The crank shaft of a shaking incubator has a fixed counterweight that suits a light load. For heavier flasks, one or two identical plates are added on top of it. Each should balance 6 to 7 kg more load, circling at a radius of 12.5 mm.

Take the shaft's axis and the counterweight's flat top as datum. The counterweight is a 160° sector of 168 mm radius. It has two M5 threads, 80 mm out along its middle line and 68 mm to each side. Its own screw heads lie within 39 mm of the axis and must stay free.

Beyond 43 mm from the axis, the table's arm moves 13 mm above the datum face, and its outer hubs come within 157 mm of the axis. A plate must slide off sideways with the arm in place; a key reaches its screws from above.

Speeds go to 400 rpm, with damp and ethanol about. Two per deck make 2,400 a year.

Each plate needs 75 to 88 kg mm of balance, and two must fit in 13 mm of height. Two 5 mm plates of S235 take 10 mm and leave 3 mm under the arm. They are laser-cut and powder-coated.

- **Outside radius, 150 mm:** it clears the arm's outer hubs by 7 mm. Steel far from the axis balances most for its mass.
- **Inside radius, 50 mm:** this leaves the counterweight's screws free. Filling the sector in to its point would add under 4% of balance for 12.5% more steel.
- **Angle, 160°:** less than half a turn, so the plate slides off past the shaft.

The result is about 84 kg mm from 1.1 kg, or 84 / 12.5 = 6.7 kg of load. At 400 rpm it pulls with 0.084 kg m × (41.9 rad/s)² = 147 N on two M5 screws. Their heads are countersunk, as a 5 mm cylinder head would strike the arm. Both plates have the same holes, so one pair of screws can hold one plate or two.

The part in CadQuery (millimetres):

```python
"""Trim weight. Its screws are reached through the table's front windows."""

import math

import cadquery as cq

SIDES = (-1, 1)
WEIGHT_ARC = 160
TRIM_R, TRIM_T = (50, 150), 5  # the weight alone balances a load of 5 kg, with one trim plate 12 kg, with both 19 kg
TRIM_SCREWS = [(s * 68, 80) for s in SIDES]


def sunk(body, spots, m):
    """Clearance holes for ISO 10642 screws whose heads lie flush in the top face."""
    top = body.faces(">Z").workplane(origin=(0, 0, 0))
    return top.pushPoints(spots).cskHole(2 * 0.55 * m, 2 * 1.12 * m, 90)


def rim_end(r, side):
    half = math.radians(WEIGHT_ARC / 2)
    return side * r * math.sin(half), r * math.cos(half)


trim = (
    cq.Workplane("XY")
    .moveTo(*rim_end(TRIM_R[0], 1))
    .lineTo(*rim_end(TRIM_R[1], 1))
    .threePointArc((0, TRIM_R[1]), rim_end(TRIM_R[1], -1))
    .lineTo(*rim_end(TRIM_R[0], -1))
    .threePointArc((0, TRIM_R[0]), rim_end(TRIM_R[0], 1))
    .close()
    .extrude(TRIM_T)
    .edges("|Z")
    .fillet(3)
)
trim = sunk(trim, TRIM_SCREWS, 5)

result = trim
```
